Two uprights form the mast of a shelf robot. Shelves, cross members, head and, lowest, a deck plate are all screwed to their rear faces. We need 6,000 a year.

- Heights are from the floor. The foot stands on a 3.04 mm plate at 191 mm, which has two 6.6 mm holes on the upright's centre line, 15 and 28 mm ahead of its rear face, for M6 screws from below.
- M5 screws enter the rear face on its centre line at 269, 285, 420, 452, 478, 660, 712, 738, 896 and 934 mm. They reach up to 9.3 mm in.
- The highest bracket needs support up to about 950 mm. At that height a sloping wall passes 37 mm ahead of the rear face.
- Each of two shelves weighs about 2.3 kg and carries 5 kg, 178 mm behind the rear face, shared by both uprights.
- Screws are undone for service, so the threads must last.
- Indoors, with occasional splashes.

Ten threads in a line and two in the foot decide the section. A plain thin tube would need an insert at every screw, so I extrude a box with a solid web down its middle.

The section is 30 × 34 mm with 1.8 mm walls, which leaves 3 mm to the sloping wall at the top. The web is 10 mm wide, so an M5 thread has 2.5 mm of metal on each side. Threads are 10.5 mm deep, and their 4.2 mm pilot holes run on into a port.

Two 5 mm ports run the whole length, 15 and 28 mm from the rear face. That is the core size for M6, so at the foot they are tapped M6, 20 mm deep.

Both shelves together, with their own weight, put 12.7 N m on each upright. At a tapped hole that is about 5 MPa, so strength isn't the limit.

6063-T6 extrudes this shape easily. The bar is sawn to 759 mm, then drilled and tapped in a jig. Occasional splashes don't harm the bare metal.

The model, in FreeCAD:

```python
"""Upright."""

import FreeCAD as App
import Part
from FreeCAD import Vector

TRAY_ZS = (515, 775)
TRAY_RIB = 11
THICK = 3.04
ROOF_Z, DECK_Z = 188, 250  # underside of the plate under the foot, top of the deck plate
UPRIGHT_W = 30
UPRIGHT_D = 34
UPRIGHT_TOP = 950
MEMBER_ZS = (420, 660, 896)
HEAD_SCREW_Z = 934
DECK_FLANGE_HOLES, CARRIER_HOLES = (22, 38), (26, 52)  # up from the outside of the deck plate's bend, and down from that of a shelf's bracket
UPRIGHT_PORTS, UPRIGHT_THREAD = (15, 28), 10.5
UPRIGHT_TAPS = sorted([*MEMBER_ZS, HEAD_SCREW_Z, *(DECK_Z - THICK + h for h in DECK_FLANGE_HOLES), *(z - TRAY_RIB - h for z in TRAY_ZS for h in CARRIER_HOLES)])


def rounded(at, width, depth, height, r):
    """A box from its corner at, with its upright edges rounded."""
    box = Part.makeBox(width, depth, height, at)
    return box.makeFillet(r, [e for e in box.Edges if e.BoundBox.ZLength > height / 2])


def peg(at, way, d, length):
    """A round cutter for a hole, d across."""
    return Part.makeCylinder(d / 2, length, Vector(*at), Vector(*way))


def upright_section():
    """Outline and hollows of the extrusion: a thin box with a thick web to tap, which has two screw ports."""
    half, wall = UPRIGHT_W / 2, 1.8
    bottom = ROOF_Z + THICK
    length = UPRIGHT_TOP - bottom
    void = rounded(Vector(5, wall, bottom), half - wall - 5, UPRIGHT_D - 2 * wall, length, 1.5)
    ports = [peg((0, y, bottom), (0, 0, 1), 5, length) for y in UPRIGHT_PORTS]
    return rounded(Vector(-half, 0, bottom), UPRIGHT_W, UPRIGHT_D, length, 1.5), [void, void.mirror(Vector(0, 0, 0), Vector(1, 0, 0)), *ports]


outline, hollows = upright_section()
upright = outline.cut(hollows)
upright = upright.cut([peg((0, y, ROOF_Z + THICK), (0, 0, 1), 6, 20) for y in UPRIGHT_PORTS])
upright = upright.cut([peg((0, 0, z), (0, 1, 0), 5, UPRIGHT_THREAD) for z in UPRIGHT_TAPS])
upright = upright.cut([peg((0, 0, z), (0, 1, 0), 4.2, UPRIGHT_PORTS[0]) for z in UPRIGHT_TAPS])

result = upright
Part.show(result)
```
